A hydraulic actuator's vane sweeps 270° at 90° a second in mineral oil at up to 3 MPa, and this seal must stop oil passing its three free edges at low drag, since torque is scarce. From the shaft axis and the chamber's middle, the bore lies at 8.6 mm radius, with a 20° mouth 0.7 mm long at the output end, and the floors at ±4.6 mm; the vane's groove is 1.4 mm wide, with its floor at 6.9 mm radius and ±2.9 mm, and runs out into the 8 mm hub on a 3.25 mm radius centred at 6.1 mm radius and ±6.15 mm. Sealing washers of 5.7 mm bore and 8.05 mm diameter lie on the hub's ends at ±4.5 mm, and the seal must close against them too; 400 a year.

Three edges in one plane call for a U in one piece, since joints at the corners would leak. It is compression moulded in 70 Shore nitrile, which suits mineral oil.

The lip stands 1.9 mm high in a 1.7 mm groove. That is 0.2 mm or 10.5% of squeeze, kept low for the sake of torque. The section is 1 mm thick in a 1.4 mm groove, so the rubber fills about 80% and has room to bulge. Its edges are rounded by 0.35 mm on both sides of a flat crown.

An ear on the output side follows the bore's 20° mouth, which would otherwise be an open path past the vane.

Each leg ends in a plug as wide as the groove. The plugs stand 0.12 mm proud of the hub's ends, so the washers squeeze them and close the groove's run-out.

The part in build123d (millimetres):

```python
"""Vane seal. A U with a rounded lip and a plug on each leg, lying flat; y is the shaft's axis"""

import math
from build123d import *

TAPER = math.tan(math.radians(20))  # slope of the lead-ins that close a rubber seal
BORE_D = 17.2
HUB_D = 8
CHAMBER_L = 9.2
END_GAP = 0.1  # between each floor and the vane
MOUTH_L = 0.7  # lead-in at the bore's output end, which the seal's ear then fills
HUB_L = CHAMBER_L - 2 * END_GAP
SEAL_T = 1
SEAL_LIP_R = 0.35  # on both sides of a flat crown
GROOVE_W = 1.4
VANE_SEAL_H, VANE_SQUEEZE = 1.9, 0.2  # 10.5%, for low drag
VANE_GROOVE = VANE_SEAL_H - VANE_SQUEEZE  # depth, from the faces that the seal bears on
GROOVE_RUN_OUT_R = 3.25  # the slitting cutter's radius
GROOVE_RUN_OUT_X = 6.1  # where its centre stops, so that it clears the shaft's 5.6 mm collar inside the washer
PLUG_X, PLUG_L = 3.6, 0.6  # the vane seal's legs end in plugs that fill the groove and lap the hub washers
PLUG_SQUEEZE = 0.12


def vane_core():
    """What the seal groove leaves of the vane, and the groove's run-out into the hub, in the plane of x and the axis."""
    end = CHAMBER_L / 2 - VANE_GROOVE
    with BuildSketch() as core:
        Rectangle(BORE_D / 2 - VANE_GROOVE, 2 * end, align=(Align.MIN, Align.CENTER))
        Rectangle(GROOVE_RUN_OUT_X, 2 * (end + GROOVE_RUN_OUT_R), align=(Align.MIN, Align.CENTER))
        with Locations(*[(GROOVE_RUN_OUT_X, side * (end + GROOVE_RUN_OUT_R)) for side in (1, -1)]):
            Circle(GROOVE_RUN_OUT_R, mode=Mode.SUBTRACT)
    return core.sketch


def seal_outline(inner, squeeze):
    """The chamber's section from this radius outward, with the squeeze added; the ear on +y, the output end, fills the bore's mouth."""
    tip, end, ear = BORE_D / 2 + squeeze, CHAMBER_L / 2 + squeeze, MOUTH_L + squeeze
    with BuildSketch() as outline:
        Polygon((inner, -end), (tip, -end), (tip, end - ear), (tip + TAPER * ear, end), (inner, end), align=None)
    return outline.sketch


outline, core = seal_outline(HUB_D / 2, VANE_SQUEEZE), vane_core()
with BuildPart() as seal:
    with BuildSketch():
        add(outline)
    extrude(amount=SEAL_T / 2, both=True)
    fillet([e for e in seal.edges().filter_by(Axis.Z, reverse=True) if e.center().X > PLUG_X + PLUG_L], SEAL_LIP_R)
    with Locations((PLUG_X + PLUG_L / 2, 0, 0)):
        Box(PLUG_L, HUB_L + 2 * PLUG_SQUEEZE, GROOVE_W)
    with BuildSketch():
        add(core)
    extrude(amount=GROOVE_W, both=True, mode=Mode.SUBTRACT)

result = seal.part
```
